Inside the breaker's welded housing, the percussion cell slides a little on rubber buffers and must be kept upright. This piece holds its upper end sideways. Datum: the cell's axis, at the level of the piece's lower face. The cell is 150 mm wide and 130 mm deep. A polyurethane liner with a 6 mm wall surrounds it and clips into our opening with 5 mm lips above and below. Its outer corners have an 18 mm radius, and it is ordered to suit the thickness we choose. The housing's inside measures 267.8 × 218.4 mm here, widens slightly upward and has corner radii of 8 mm. When the arm levers on the chisel, the cell presses here with about 3.6 kN, front or back, while it hammers. One per machine, 200 a year.

The force has to go from the liner out to the housing's walls, in their own plane. A flat frame does that with no bending across its thickness, so this is a single laser-cut plate of S355, welded in all round.

At 10 mm thick, the cell's 150 mm side presses on the liner with 3,600 / (150 × 10) = 2.4 MPa, which is mild for polyurethane.

The opening is 162 × 142 mm with 18 mm corners: the cell plus the liner's 6 mm wall on each side. The outside is 267.6 × 218.2 mm. I size it at the lower face, where the tapered housing is narrowest, so it goes in from above and has 0.1 mm a side for the weld at its level. It doesn't stop there by itself: front and back close in by 0.04 mm a side for each mm of height, so it would sink another 0.1 / 0.04 = 2.5 mm before it jams. It must be held at its level while it is tacked. Its 9 mm corner radius clears the housing's 8 mm. At least 38 mm of plate remains round the opening, far wider than the liner's lips.

The model, in build123d:

```python
"""Breaker guide."""

import math
from collections import namedtuple
from build123d import *

ROOT_GAP = 0.1
BEND_R = {2: 2, 3: 3, 4: 5, 5: 6, 6: 8, 8: 10}  # inside radius for each thickness
SHELL_T = 6
SHELLS = {"upper": ((284, 236, -20), (250, 190, -590)), "lower": ((238, 178, -600), (216, 160, -935))}
CELL = (150, 130)
LINER_T = 6
GUIDE_Z = -90
GUIDE_T = 10
Lug = namedtuple("Lug", "x y r")  # a round end about a pin; hollow if r is negative


def heading(a, b):
    return math.degrees(math.atan2(b[1] - a[1], b[0] - a[0]))


def on_link(origin, angle, point):
    c, s = math.cos(math.radians(angle)), math.sin(math.radians(angle))
    return origin[0] + point[0] * c - point[1] * s, origin[1] + point[0] * s + point[1] * c


def height_on(a, b, x):
    return a[1] + (b[1] - a[1]) * (x - a[0]) / (b[0] - a[0])


def outline(*corners):
    """A face through corners (x, y), rounded corners (x, y, radius) and, anticlockwise, round Lugs."""
    spans, edges = [], []
    for a, b in zip(corners, corners[1:] + corners[:1]):
        ra, rb = (c.r if isinstance(c, Lug) else 0 for c in (a, b))
        normal = heading(a, b) - math.degrees(math.acos((ra - rb) / math.dist(a[:2], b[:2])))
        spans.append([Vector(on_link(a, normal, (ra, 0))), Vector(on_link(b, normal, (rb, 0)))])
    ways = [(end - start).normalized() for start, end in spans]
    for k, corner in enumerate(corners):
        if len(corner) == 3 and not isinstance(corner, Lug):
            back = corner[2] * math.tan(math.radians(ways[k - 1].get_angle(ways[k])) / 2)
            spans[k - 1][1] -= ways[k - 1] * back
            spans[k][0] += ways[k] * back
    for k, (start, end) in enumerate(spans):
        if (start - spans[k - 1][1]).length > 1e-6:
            edges.append(Edge.make_tangent_arc(spans[k - 1][1], ways[k - 1], start))
        edges.append(Edge.make_line(start, end))
    face = Face(Wire(edges))
    return face if face.normal_at().Z > 0 else -face


def rounded(corners, r):
    return outline(*[(*c, r) for c in corners])


def panel(x0, x1, y0, y1, r=0):
    return rounded([(x0, y0), (x1, y0), (x1, y1), (x0, y1)], r)


def pad(w, h, r=0, at=(0, 0)):
    return panel(at[0] - w / 2, at[0] + w / 2, at[1] - h / 2, at[1] + h / 2, r)


def slab(sketch, z0, z1, plane=Plane.XY, mode=Mode.ADD):
    extrude(plane.offset(min(z0, z1)) * sketch, abs(z1 - z0), mode=mode)


def window(sketch, z0, z1, plane=Plane.XY):
    slab(sketch, z0, z1, plane, Mode.SUBTRACT)


def round_cell(by):
    return pad(CELL[0] + 2 * by, CELL[1] + 2 * by, 12 + by)


def guide_plate(sketch):
    with BuildPart() as plate:
        extrude(sketch, GUIDE_T)
        window(round_cell(LINER_T), 0, GUIDE_T)
    return plate.part


top, low = SHELLS["upper"]

result = guide_plate(pad(*[height_on((top[2], top[k]), (low[2], low[k]), GUIDE_Z) - 2 * (SHELL_T + ROOT_GAP) for k in (0, 1)], BEND_R[SHELL_T] + 1))
```
